Oiled sheet must not slide on our vacuum and magnet gripper when the robot moves sideways. This piece is what the sheet rests on, inside the suction cup.

It sits against a flat steel shoulder, 29 mm across, taken as zero. From the shoulder a nose stands 0.9 mm towards the sheet. It is 18.2 mm across at its root and widens at 30° a side to 19 mm near the tip. Magnets work through the nose, so nothing may cover it, and the sheet should stop 0.3 mm short of it. Suction must still reach the area under the nose. A blow-off notch opens in the shoulder from radius 12.6 outward and must not be closed.

The sheet presses with about 90 N. The operator changes the piece by hand, without tools or glue, when it wears. 1,000 a year, plus spares.

A ring round the nose leaves the magnetic gap alone. I mould it in TPU of about 80 Shore A, soft enough to grip and to stretch over the nose by hand.

It is 1.2 mm thick: the nose's 0.9 mm and the 0.3 mm by which the sheet must stay clear. The bore tapers with the nose's flanks, from 19.4 mm at the tread to 18 mm at the back, and is moulded 0.2 mm small in diameter, so it hugs the undercut and holds itself.

The outside is 26.4 mm, or radius 13.2, which leaves the outer 1.3 mm of the notch open. Twelve radial channels, 1.2 mm wide and 0.4 mm deep, carry the vacuum in under the nose and give the tread its edges. About 200 mm² of rubber still touches the sheet, so 90 N makes 0.45 MPa. Grip on oil has to be tested.

The part in FreeCAD (millimetres):

```python
"""Facing. Anti-slip ring, drawn as moulded. It is stretched over the dovetail nose and changed by hand; its channels let the vacuum under the nose.

The tread is at z = 0 and the back, which lies on the steel shoulder, at z = 1.2.
nose_z and lid_z are the heights of the nose's tip and of the shoulder over the free suction lip, which stands lip_flex beyond the tread.
"""

import math
import FreeCAD as App
import Part
from FreeCAD import Vector

edge = 0.2
lip_flex = 1
facing_d, facing_t, facing_stretch = 26.4, 1.2, 0.2
tread_w, tread_depth, tread_count = 1.2, 0.4, 12
nose_d = 19
nose_clear = 0.3
dovetail = 30  # the nose's undercut flank, which holds the facing
nose_z = lip_flex + nose_clear
lid_z = lip_flex + facing_t
dovetail_slope = math.tan(math.radians(dovetail))
neck_d = nose_d - 2 * (lid_z - nose_z - edge) * dovetail_slope
facing_r = (neck_d - facing_stretch) / 2
facing_outline = [
    (facing_r + facing_t * dovetail_slope, 0),
    (facing_d / 2, 0),
    (facing_d / 2, facing_t),
    (facing_r, facing_t),
]

corners = [Vector(r, 0, z) for r, z in facing_outline]
section = Part.Face(Part.makePolygon(corners + corners[:1]))
facing = section.revolve(Vector(0, 0, 0), Vector(0, 0, 1), 360)

channel_l = facing_d - neck_d
channel = Part.makeBox(
    channel_l,
    tread_w,
    tread_depth,
    Vector((facing_d - channel_l) / 2, -tread_w / 2, 0),
)
channels = [
    channel.rotated(Vector(0, 0, 0), Vector(0, 0, 1), i * 360 / tread_count)
    for i in range(tread_count)
]
facing = facing.cut(channels)

result = facing
Part.show(result)
```
